The lower half of a steered wheel's fork, which is also the lever that turns the wheel. For a 1.4 t vehicle at walking pace; 400 a year, left and right alike when turned over.

Datum: kingpin axis, at the thrust face on top.
- The kingpin's 14 mm end passes through, and a nut clamps it from below. A 40 mm thrust shim turns on top.
- Welded to an upright plate whose face is 25 mm outboard and which ends 36 mm behind the axis.
- Tie-rod joint 110 mm behind and 24 mm inboard, held by an M10 screw from above. Its ball is 14 mm wide, centred 8 mm above the datum. Its 15 mm shank starts 15 mm from the ball's centre and points inboard.
- Seen from the arm, the shank swings from 25° toward the kingpin to 42° away.
- Loads: 10.3 kN down on the thrust face, together with 8.4 kN inboard from the kingpin's end; 6 kN along the tie rod.
- Thrust face square to the kingpin after welding. Road spray.

The tie rod's shank is thicker than its ball is wide: it hangs 7.5 mm below the ball's centre, and the arm's top is only 7 mm below. The shank must never pass over the arm. So the arm ends in an eye of 12 mm radius, inside the shank's start at 15 mm, and a neck is cut in behind the eye for the swing toward the kingpin.

The arm is laser-cut from 15 mm S355, which welds well. Welding pulls it out of true, so 1 mm is skimmed off both faces round the kingpin afterwards, leaving 13 mm. The kingpin hole is then reamed and the M10 tapped. The skim stops 4 mm short of the weld edge.

Under the wheel load the skimmed edge sees 10.3 kN × 21 mm = 216 N m on about 60 × 13 mm, or 128 MPa, and the inboard pull adds 11. The steering force gives 6 kN × 74 mm = 444 N m on 42 × 13 mm at the lever's root, or 116 MPa.

The model, in FreeCAD:

```python
"""Steering arm. The rod end's shank is thicker than its ball is wide, and swings round the eye into the neck.

The origin is on the kingpin axis at mid-thickness, so the thrust face lies at z = 6.5; x points outboard, y to the rear."""

import math

import FreeCAD as App
import Part
from FreeCAD import Vector

SIDES = (1, -1)
KINGPIN_X = 310
LUG_T = 15
ARM_END = (-24, 110)
ARM_EYE = 12  # radius round the rod end's bolt
ARM_NECK = [(ARM_EYE, 5, 10), (5, 13, 6), (11, 22, 6)]  # corners from that bolt: inboard, toward the kingpin, radius
BUSH_FLANGE = (40, 3)
FORK_SKIM = 1
WEB_X = 335
KINGPIN_END = 14


def outline(points):
    """A polygon with round corners; each point carries a radius of its own."""
    corners = [Vector(px, py, 0) for px, py, r in points]
    bends = []
    for i, (px, py, r) in enumerate(points):
        p = corners[i]
        if not r:
            bends.append((p, p, p))
            continue
        a = (corners[i - 1] - p).normalize()
        b = (corners[(i + 1) % len(corners)] - p).normalize()
        half = a.getAngle(b) / 2
        start = p + a * (r / math.tan(half))
        middle = p + (a + b).normalize() * (r / math.sin(half) - r)
        end = p + b * (r / math.tan(half))
        bends.append((start, middle, end))
    edges = []
    for i, (start, middle, end) in enumerate(bends):
        edges.append(Part.LineSegment(bends[i - 1][2], start).toShape())
        if points[i][2]:
            edges.append(Part.Arc(start, middle, end).toShape())
    return Part.Face(Part.Wire(edges))


def plate(face, t, *holes):
    """A flat piece about z = 0; holes are (diameter, points)."""
    shape = face.translated(Vector(0, 0, -t / 2)).extrude(Vector(0, 0, t))
    for d, points in holes:
        for px, py in points:
            shape = shape.cut(Part.makeCylinder(d / 2, 2 * t, Vector(px, py, -t)))
    return shape


SKIM_FIELD = (BUSH_FLANGE[0] / 2 + 1, 36, 10)  # how far toward the web and toward the rear, and the cutter's radius


def skim_fork(shape):
    """Both faces round the kingpin, from the fork's open side: the thrust shim turns on the upper one, and the nut clamps the lower one."""
    x, y, r = SKIM_FIELD
    for s in SIDES:
        z = s * (LUG_T / 2 - FORK_SKIM + r)
        slot = Part.Wire([
            Part.LineSegment(Vector(x, -y, z - r), Vector(x, y, z - r)).toShape(),
            Part.Arc(Vector(x, y, z - r), Vector(x, y + r, z), Vector(x, y, z + r)).toShape(),
            Part.LineSegment(Vector(x, y, z + r), Vector(x, -y, z + r)).toShape(),
            Part.Arc(Vector(x, -y, z + r), Vector(x, -y - r, z), Vector(x, -y, z - r)).toShape(),
        ])
        shape = shape.cut(Part.Face(slot).extrude(Vector(-KINGPIN_X, 0, 0)))
    return shape


face, (x, y) = WEB_X - KINGPIN_X, ARM_END
eye = [(x + s * ARM_EYE, y + ARM_EYE, ARM_EYE) for s in (1, -1)]
neck = [(x - inboard, y - along, r) for inboard, along, r in ARM_NECK]
arm = plate(outline([(face, -30, 0), (face, 30, 0), (12, 36, 10), *eye, *neck, (-24, -22, 20)]), LUG_T, (KINGPIN_END, [(0, 0)]), (10, [ARM_END]))
arm = skim_fork(arm)

result = arm.removeSplitter()
Part.show(result)
```
